This is the visible front of a robot's head, round its touch screen. 1,000 a year.

Datum: the seam plane with the rear cover, at the height of the tilt pin, which lies 16 mm behind; x forward, z up.
- Seam outline: z −51 to 169, 278 mm wide at z 56.
- Cover glass 246 x 183 x 1 mm, centred at z 55.5, front at x 42. Panel 229 x 149 mm, centred at z 52.5, front at x 40. Camera 9 mm square at z 139.
- Metal screen carrier: front at x 28.5, screws at y ±90, z 137 and −29.
- Rear cover: screws at y ±60, z 150 and −35, seated at x 20.
- Speaker grilles in both sides: 134 mm high, ending at x 36.
- The neck's barrel, radius 58 mm about the pin and 61 mm wide, enters from below. The head tilts 10 degrees down and 15 up.
- Push: 40 N backward at z 153.

A curved visible rim with bosses inside calls for moulding, here in PC-ABS with 2.5 mm walls.

The mould opens straight forward. Grille openings and neck notch therefore run out to the rear edge, so that they need no slides. The notch is 63.4 mm wide at its front end and wider toward the seam, which leaves about 1 mm or more beside the barrel.

In front, a recess of 248.6 x 185.6 mm, 2 mm deep, takes the glass and its bedding. Its floor is a ledge with a 230 x 150 mm opening for the panel and a 10 mm square one for the camera.

Eight bosses with 2.45 mm cored holes take 2.9 mm tapping screws: four for the carrier and four for the rear cover. The push puts about 22 N on each upper carrier boss, in compression. Along top and bottom, a lip 1.8 mm long enters the rear cover and aligns the seam.

The part in CadQuery (millimetres):

```python
"""Head frame."""

import math
import cadquery as cq

HEAD_SET = 16
SEAM = 0.1
NECK_PLAY = 1.2
PANE = 2  # depth of the front recess, for the glass and its bedding
HEAD_RIM = (0, 169, -51, 134, 5.4, 5)
HEAD_FRONT = [HEAD_RIM, (20, 167, -50, 133, 5.4, 5), (38, 159, -46, 130, 6.2, 1), (42, 151, -40, 127, 8, 0)]
HEAD_BACK = [HEAD_RIM, (-34, 167, -50, 133, 4.6, 5), (-62, 149, -46, 116, 3.8, 1), (-80, 112, -22, 74, 3.4, 0), (-81, 72, 36, 20, 2, 0)]
HEAD_WALL, FACE_X = 2.5, 42
GLASS_W, GLASS_H, GLASS_Z, GLASS_FULLNESS = 248, 185, 55.5, 8.5
LIT_Z = 52.5
PANEL_W = 229
PANEL_H = 149
EYE_Z = 139
EAR_Z = 56
EAR_H = 134
EAR_X = 36
BARREL_W = 61
NOTCH_FRONT = 38
NOTCH_FLARE = 2.6
CARRIER_X, CARRIER_T = 26, 2.5
CARRIER_SCREWS = [(y, z) for y in (90, -90) for z in (137, -29)]
HEAD_SCREWS, HEAD_SCREW_X = [(y, z) for y in (60, -60) for z in (150, -35)], 20


def tan(degrees):
    return math.tan(math.radians(degrees))


def both_sides(half):
    """An outline from its half on +y."""
    return [*half, *[(x, -y) for x, y in reversed(half)]]


def box_of(xs, ys, zs):
    return cq.Workplane(origin=(xs[0], ys[0], zs[0])).box(*(b - a for a, b in (xs, ys, zs)), centered=False)


def rounded(length, width, radius):
    return cq.Sketch().rect(length, width).vertices().fillet(radius)


def cones(diameter, x, spots, length, draft=1.0):
    """Drafted bosses or core pins along +x. They widen along their way, or narrow if the draft is negative."""
    ends = diameter / 2, diameter / 2 + length * tan(draft)
    return cq.Workplane().newObject(
        [cq.Solid.makeCone(*ends, length, cq.Vector(x, y, z), cq.Vector(1, 0, 0)) for y, z in spots]
    )


def flared(at, length, width, radius, depth, draft=1.5):
    """A drafted pad or pocket with round corners that widens from the YZ plane at that point; depth runs along x."""
    more = abs(depth) * tan(draft)
    near = rounded(length, width, radius)
    far = rounded(length + 2 * more, width + 2 * more, radius + more)
    return cq.Workplane("YZ", origin=at).placeSketch(near, far.moved(cq.Location((0, 0, depth)))).loft(ruled=True)


def between(rows, v):
    """The row at v on the smooth curve that the guide rows span; v counts rows."""
    rows = [[2 * a - b for a, b in zip(rows[0], rows[1])], *rows, [2 * a - b for a, b in zip(rows[-1], rows[-2])]]
    k = max(0, min(int(v), len(rows) - 4))
    t = v - k
    weights = ((1 - t) ** 3, 3 * t**3 - 6 * t * t + 4, -3 * t**3 + 3 * t * t + 3 * t + 1, t**3)
    return [sum(w * size for w, size in zip(weights, column)) / 6 for column in zip(*rows[k : k + 4])]


def oval(turn, fullness):
    """A point of the unit oval; fullness 2 is a circle, 9 nearly a square."""
    c, s = math.cos(turn), math.sin(turn)
    k = (abs(c) ** fullness + abs(s) ** fullness) ** (-1 / fullness)
    return c * k, s * k


def lifted(point, way, turn, v, out):
    """The point that stands out from a skin by that much."""
    along = point(way, turn + 0.001, v) - point(way, turn - 0.001, v)
    up = point(way, turn, v + 0.001) - point(way, turn, v - 0.001)
    return point(way, turn, v) + along.cross(up).normalized() * out


def lofted(rings):
    """A solid through closed rings of points, with flat ends."""
    for ring in (rings[0], rings[-1]):
        normal = sum((a.cross(b) for a, b in zip(ring, ring[1:] + ring[:1])), cq.Vector()).normalized()
        level = sum(p.dot(normal) for p in ring) / len(ring)
        ring[:] = [p + normal * (level - p.dot(normal)) for p in ring]
    curves = [cq.Edge.makeSpline(ring, periodic=True, parameters=list(range(len(ring) + 1))) for ring in rings]
    return cq.Solid.makeLoft([cq.Wire.assembleEdges([c]) for c in curves])


def head_point(way, turn, v):
    x, top, bottom, half, fullness, swell = between(HEAD_FRONT if way > 0 else HEAD_BACK, v)
    c, s = oval(turn, fullness)
    z = (top + bottom) / 2 - c * (top - bottom) / 2
    return cq.Vector(x, way * s * (half + swell * max(0, 1 - ((z - EAR_Z) / 85) ** 2) ** 2), z)


def head_body(way, out):
    """The front (way 1) or back (-1) of the head, from a little past the parting."""
    rows = len(HEAD_FRONT if way > 0 else HEAD_BACK)
    rings = [[lifted(head_point, way, math.pi * i / 40, k / 4, out) for i in range(80)] for k in range(-1, 4 * rows - 3)]
    return cq.Workplane(obj=lofted(rings))


def neck_notch():
    """The opening under the head that the barrel of the neck fills, ahead of the parting."""
    end = NOTCH_FRONT - HEAD_SET
    return flared((end, 0, -46), BARREL_W + 2 * NECK_PLAY, 32, 1, -end - 8, math.degrees(math.atan(NOTCH_FLARE / end)))


def ear_patch(side):
    """The side of the frame that a grille takes. It has draft both backward and inward."""
    ends = []
    for grown in (0.4, -0.4):
        points = both_sides([(EAR_X + grown, EAR_H / 2 + grown), (-24, EAR_H / 2 + 3.4 + grown)])
        ends.append(cq.Sketch().polygon([*points, points[0]]).vertices().fillet(6 + grown))
    near, far = ends
    return (
        cq.Workplane("XZ", origin=(0, side * 115, EAR_Z))
        .placeSketch(near, far.moved(cq.Location((0, 0, -side * 32))))
        .loft(ruled=True)
    )


ledge = FACE_X - PANE - HEAD_WALL
lap = head_body(-1, -1.25).intersect(box_of((-1.8, 3), (-122, 122), (-60, 180)))
cavity = head_body(1, -HEAD_WALL).intersect(box_of((-4, ledge), (-150, 150), (-60, 180)))
openings = cq.Workplane().newObject([neck_notch().val(), ear_patch(1).val(), ear_patch(-1).val()])

inside = (
    box_of((-30, SEAM), (-170, 170), (-85, 200))
    .cut(lap)
    .union(cavity)
    .union(openings)
    .cut(cones(6.2, CARRIER_X + CARRIER_T, CARRIER_SCREWS, 14, 0.6))
    .cut(cones(6.4, HEAD_SCREW_X, HEAD_SCREWS, 20, 0.6))
    .union(cones(2.45, CARRIER_X, CARRIER_SCREWS, 11.5, -0.55))
    .union(cones(2.45, HEAD_SCREW_X - 1, HEAD_SCREWS, 18.5, -0.55))
)

spots = [oval(math.pi * i / 48, GLASS_FULLNESS) for i in range(96)]
glass = (
    cq.Workplane("YZ", origin=(FACE_X - PANE, 0, 0))
    .spline([(c * (GLASS_W / 2 + 0.3), GLASS_Z + s * (GLASS_H / 2 + 0.3)) for c, s in spots], periodic=True, makeWire=True)
    .extrude(4)
)

result = (
    head_body(1, 0)
    .cut(inside)
    .cut(glass)
    .cut(flared((ledge - 1, 0, LIT_Z), PANEL_W + 1, PANEL_H + 1, 1, 4.5, 3))
    .cut(flared((ledge - 1, 0, EYE_Z), 10, 10, 1, 4.5, 3))
)
```
